- Ends a slide's outward travel early: it sits on a guide rod's tail and is carried against the housing. Two share the blow.
- Rod: chromed steel, 19.96 mm in diameter. It must not be marked, because it runs in a bush.
- Fitters move it along the rod with a hex key and expect it to stay put.
- Blow: 1.45 kN along the rod in normal use, about 3 kN in an overload.
- On its front face it carries a glued urethane ring, 32 mm outside and 20.4 mm inside.
- The machine's table lies 24 mm from the rod's axis.
- Its width comes straight off the settable travel: the tail has 82.5 mm of full diameter, of which 65 mm is travel and 5 mm the ring.
- 4,000 a year.

A set screw would dent the chrome, so the collar clamps all round. I turn it from free-cutting 11SMnPb30, 37.5 mm outside and 12.5 mm wide, which leaves 65 mm of travel. The screw hole and slit are then milled, and it is blackened.

The bore is 19.98 mm, so close to the rod that clamping hardly bends the hinge. The 1.6 mm slit runs through the bore and 2 mm into the far wall, which leaves 6.75 mm of steel as that hinge. An M5 screw, 14 mm from the axis, pulls with about 9 / (0.2 x 0.005) = 9 kN at 9 N m. I estimate 3.8 kN of grip, still to be tested, against the 3 kN overload. The screw head's corner reaches 21.5 mm from the axis, so the collar clears the table at any angle.

The model, in CadQuery:

```python
"""Stop collar. One-piece clamp collar about Z, slit toward -Y; the screw goes in from -X."""

import cadquery as cq

GUIDE_D = 20
LEAD_IN = 0.5
EDGE = 0.3  # broken edges
COLLAR_D = 37.5
COLLAR_W = 12.5
COLLAR_BORE = GUIDE_D - 0.02  # H7; so close that clamping hardly bends the hinge
SLIT_W, NOTCH_R = 1.6, 12  # the saw runs on into the far wall, which makes the hinge
CLAMP_SCREW = 5
CLAMP_HOLE = 5.5
CLAMP_CBORE_D = 9
CLAMP_R, CLAMP_SEAT = 14, 7  # screw axis from the rod axis; head seat from the slit's middle, so that the head's corner stands out

collar = (
    cq.Workplane("XY")
    .workplane(offset=-COLLAR_W / 2)
    .circle(COLLAR_D / 2)
    .circle(COLLAR_BORE / 2)
    .extrude(COLLAR_W)
)
collar = collar.edges("%CIRCLE").edges(cq.selectors.RadiusNthSelector(-1)).chamfer(LEAD_IN)
collar = collar.edges("%CIRCLE").edges(cq.selectors.RadiusNthSelector(0)).chamfer(EDGE)

seat = cq.Workplane("YZ", origin=(-CLAMP_SEAT, -CLAMP_R, 0))
collar = (
    collar.cut(seat.circle(CLAMP_CBORE_D / 2).extrude(-COLLAR_D, combine=False))
    .cut(seat.circle(CLAMP_HOLE / 2).extrude(CLAMP_SEAT, combine=False))
    .cut(seat.circle(CLAMP_SCREW / 2).extrude(COLLAR_D, combine=False))
)

slit = cq.Workplane("XY").box(SLIT_W, COLLAR_D, COLLAR_W).translate((0, NOTCH_R - COLLAR_D / 2, 0))

result = collar.cut(slit)
```
